- Joins a lifting deck's guide column to a welded beam that isn't machined.
- The column stands up to 3.5 mm from its nominal place, in any direction, and may lean 0.7° over a stroke of 120 mm. It must not bind, and must not turn.
- Column: 30 mm across. On top a spigot 18 mm across with two flats 14 mm apart, 8.9 mm long, and on its end a washer 23 × 4 mm with an M8 screw.
- Beam: flat underside 9.5 mm above the column's shoulder, 76 mm wide, with an opening for the washer. Screws can only be reached from above, through the beam's 3.2 mm floor.
- When lowered, the piece lands on the column's guide tube, 70 mm across.
- At the upper stop one column may pull with 14.5 kN.
- 480 a year, indoors.

Two errors have to be taken up, and they are kept apart. The column's place is set once: the plate slides under the beam with its column and is then clamped by two M8 screws. They enter from above, so the threads are in the plate. At 60 × 62 mm it still lies under the beam when moved 3.5 mm sideways.

The lean moves the spigot during each stroke by 120 × tan 0.7° = 1.5 mm. The slot, 15.5 × 19.5 mm, gives just that play round the flats, which also stop the column from turning.

The washer must clamp the spigot, not the plate. So a 27 mm land is milled down to 8.5 mm, which leaves 0.4 mm of play whatever thickness the 9.53 mm stock has.

At the upper stop the washer bears on about 124 mm² round the slot: 14,500 / 124 = 117 MPa, fine for S355. The plate is laser cut, tapped, milled and zinc plated.

The model, in FreeCAD:

```python
"""Setting plate. Clamped under the beam wherever its column stands, after one run to the top. The slot's float is then left for the column's lean, up to 0.7 degrees."""

import FreeCAD as App
import Part
from FreeCAD import Vector

FLAT = 9.53
SPIGOT_D, SPIGOT_FLATS, SPIGOT_L, COLUMN_FLOAT = 18, 14, 8.9, 0.75
SETTING_LAND = (27, SPIGOT_L - 0.4)  # milled to this thickness, so that the column's end play doesn't hang on the stock
SETTING_PLATE = (60, 62)
SETTING_AT = (18, -21)
SPIGOT_SLOT = (SPIGOT_FLATS + 2 * COLUMN_FLOAT, SPIGOT_D + 2 * COLUMN_FLOAT, 3.5)
HALVES = [App.Rotation(Vector(0, 0, 1), angle) for angle in (0, 180)]  # the far half is the near one turned about


def within(frames, spots):
    return [frame.multVec(spot) for frame in frames for spot in spots]


def rounded_box(width, depth, radius, height):
    box = Part.makeBox(width, depth, height, Vector(-width / 2, -depth / 2, 0))
    uprights = [e for e in box.Edges if e.BoundBox.ZLength > height / 2]
    return box.makeFillet(radius, uprights)


SETTING_SCREWS = within(HALVES, [Vector(*SETTING_AT, 0)])

plate = rounded_box(*SETTING_PLATE, 6, FLAT)
plate = plate.cut(rounded_box(*SPIGOT_SLOT, FLAT))
plate = plate.cut(Part.makeCylinder(SETTING_LAND[0] / 2, FLAT, Vector(0, 0, SETTING_LAND[1])))
for spot in SETTING_SCREWS:
    plate = plate.cut(Part.makeCylinder(8 / 2, FLAT + 2, spot - Vector(0, 0, 1)))

result = plate.removeSplitter()
Part.show(result)
```
